- Propeller for a thruster tunnel in a hovering underwater vehicle, left-handed to balance a right-handed partner. Two per vehicle, 40 a year.
- It pushes equally often both ways: about 35 N at 3,200 rpm.
- Motor torque 0.4 N·m rated, 0.6 N·m peak.
- Datum: motor axis, z from the mounting flange's front face toward the propeller.
- It fits the motor's turning bell: 36 mm across, z = 7 to 30, with two M3 threads in its end at 9 mm radius.
- A fixed fairing, 41 mm across, ends at z = 7.
- The tunnel's bore is 79 mm.
- It runs flooded, in sea water with some sand.

Equal thrust both ways rules out a cambered blade, so the three blades have plain sections with both edges rounded alike.

The diameter is 76 mm, which leaves 1.5 mm to the tunnel. For 35 N the water must pass the blades at about 3.3 m/s. A pitch of 76 mm at 3,200 rpm advances 4.1 m/s, so some slip is left.

A 41 mm hub slides over the bell with 0.2 mm of play and continues the fairing's line, 1 mm behind its edge. Its wall is 2.3 mm. Two M3 screws through the 3 mm end carry the peak torque, 0.6 / (2 × 0.009) = 33 N each.

The blades thin from 3.2 mm inside the hub to 1.8 mm near the tip. A third of the thrust bends the root with only 3 to 4 MPa, which printed PA12 carries easily. At 40 a year, printing also lets the pitch change after trials.

CAD program (build123d, mm):

```python
"""Left tunnel propeller."""

from collections import namedtuple
from functools import cache
from math import atan2, degrees, pi
from build123d import *

BELL_R = 18
BELL_TO = 30
BELL_SCREW_AT = 9
HUB_FROM, HUB_TO, BLADE_Z, BLADES = 8, 33, 18, 3
Prop = namedtuple("Prop", "hub_r tip_r pitch chords")
TUNNEL_PROP = Prop(20.5, 38, 76, (22, 30, 24))
CLEAR = {3: 3.4, 3.5: 4, 4: 4.5, 4.2: 4.7, 5: 5.5, 6: 6.6}


def outboard(x, y=0, z=0):
    return Plane((x, y, z), (0, 1, 0), (1, 0, 0))


BOTTOM = (Align.CENTER, Align.CENTER, Align.MIN)


def turned(profile):
    """A solid about z from (radius, z) corners."""
    with BuildPart() as part:
        with BuildSketch(Plane.XZ):
            with BuildLine():
                Polyline(profile, close=True)
            make_face()
        revolve(axis=Axis.Z)
    return part.part


def propeller(prop):
    """Right-handed, with a hub that slides over the rotor."""
    radii = (prop.hub_r - 4, (prop.hub_r + prop.tip_r) / 2, prop.tip_r + 0.5)
    with BuildPart() as blade:
        for r, chord, thick in zip(radii, prop.chords, (3.2, 2.4, 1.8)):
            with BuildSketch(outboard(r, 0, BLADE_Z)):
                SlotOverall(chord, thick, rotation=degrees(atan2(prop.pitch, 2 * pi * r)))
        loft()
        Cylinder(prop.tip_r, 4 * HUB_TO, mode=Mode.INTERSECT)
    with BuildPart() as part:
        with Locations((0, 0, HUB_FROM)):
            Cylinder(prop.hub_r, HUB_TO - HUB_FROM, align=BOTTOM)
        fillet(part.edges().group_by(Axis.Z)[-1], 2)
        with PolarLocations(0, BLADES):
            add(blade.part)
        add(turned([(0, 0), (BELL_R + 0.8, 0), (BELL_R + 0.8, HUB_FROM), (BELL_R + 0.2, HUB_FROM + 0.6), (BELL_R + 0.2, BELL_TO), (0, BELL_TO)]), mode=Mode.SUBTRACT)
        with GridLocations(2 * BELL_SCREW_AT, 0, 2, 1):
            Hole(CLEAR[3] / 2)
    return part.part


@cache
def make_right_tunnel_propeller():
    return propeller(TUNNEL_PROP)


result = mirror(make_right_tunnel_propeller(), Plane.XZ)
```
